- The pin hinges two lever forks to the end of a piston rod in a gripper.
- Rod end: two cheeks, 20 mm over their outer flats, with a 10.6 mm gap and 8.0 mm holes.
- Forks: one above the other in the gap, each 4.8 mm thick with an 8.04 mm open slot. They slide about 1.2 mm along their slots and turn 37.6° in every stroke.
- Load: 1.37 kN shared by the forks, reversing each cycle; 1.45 kN on one fork if a jaw is blocked alone.
- Room: the housing's walls are 15 mm from the rod's axis, above and below.
- It must not creep out, and must come out again for service.
- Greased; 400 a year.

The forks rub on the same narrow strips of the pin every cycle, so wear decides, not strength: even if one section took all 1.45 kN, the shear would be only 1,450 / 50 = 29 MPa. Bending, over the 15.3 mm between the cheeks' middles, adds at most 1,450 × 15.3 / 4 / 50 = 111 MPa, which is little for hardened steel. I turn the pin from 100Cr6, harden it to 60 HRC and grind it to 7.97 mm, which slips into the 8 mm holes.

An 11 mm head, 1.6 mm thick, stops it on one cheek. On the other side a 6 mm E-clip sits in a groove starting 20.2 mm from the head, so the clip clears the 20 mm cheeks. A press fit would also hold, but would have to be driven out of the thin cheeks at service.

At 22.6 mm under the head, the pin's end stands 12.6 mm from the axis and clears the housing wall. A small neck under the head gives the grinding wheel its run-out and lets the head seat flat.

CAD program (FreeCAD, mm):

```python
"""Rod pin, along Z from under its head, which lies 10 mm from the rod's axis."""

import FreeCAD as App
import Part
from FreeCAD import Vector

EDGE = 0.4  # broken edge at the pin's end
CLEVIS_FLATS = 20
RELIEF = 0.3
ROD_PIN_D, ROD_PIN_HEAD_D, ROD_PIN_HEAD, ROD_PIN_L = 8, 11, 1.6, 22.6
CLIP_GROOVE_D = 6
CLIP_GROOVE_W = 0.8
CLIP_Z = CLEVIS_FLATS + 0.2
PIN_PLAY = 0.03


def turned(outline):
    """A solid of revolution about Z through points (diameter, z)."""
    points = [Vector(d / 2, 0, z) for d, z in outline]
    half = Part.Face(Part.makePolygon(points + points[:1]))
    return half.revolve(Vector(0, 0, 0), Vector(0, 0, 1), 360)


def groove(outer, root, width, middle):
    """Four points of a turned outline, in rising z."""
    return [(outer, middle - width / 2), (root, middle - width / 2), (root, middle + width / 2), (outer, middle + width / 2)]


d, neck = ROD_PIN_D - PIN_PLAY, ROD_PIN_D - 2 * RELIEF
pin = turned([(0, -ROD_PIN_HEAD), (ROD_PIN_HEAD_D, -ROD_PIN_HEAD), (ROD_PIN_HEAD_D, 0), (neck, 0), (neck, CLIP_GROOVE_W), (d, CLIP_GROOVE_W),
              *groove(d, CLIP_GROOVE_D, CLIP_GROOVE_W, CLIP_Z + CLIP_GROOVE_W / 2), (d, ROD_PIN_L - EDGE), (d - 2 * EDGE, ROD_PIN_L), (0, ROD_PIN_L)])

result = pin
Part.show(result)
```
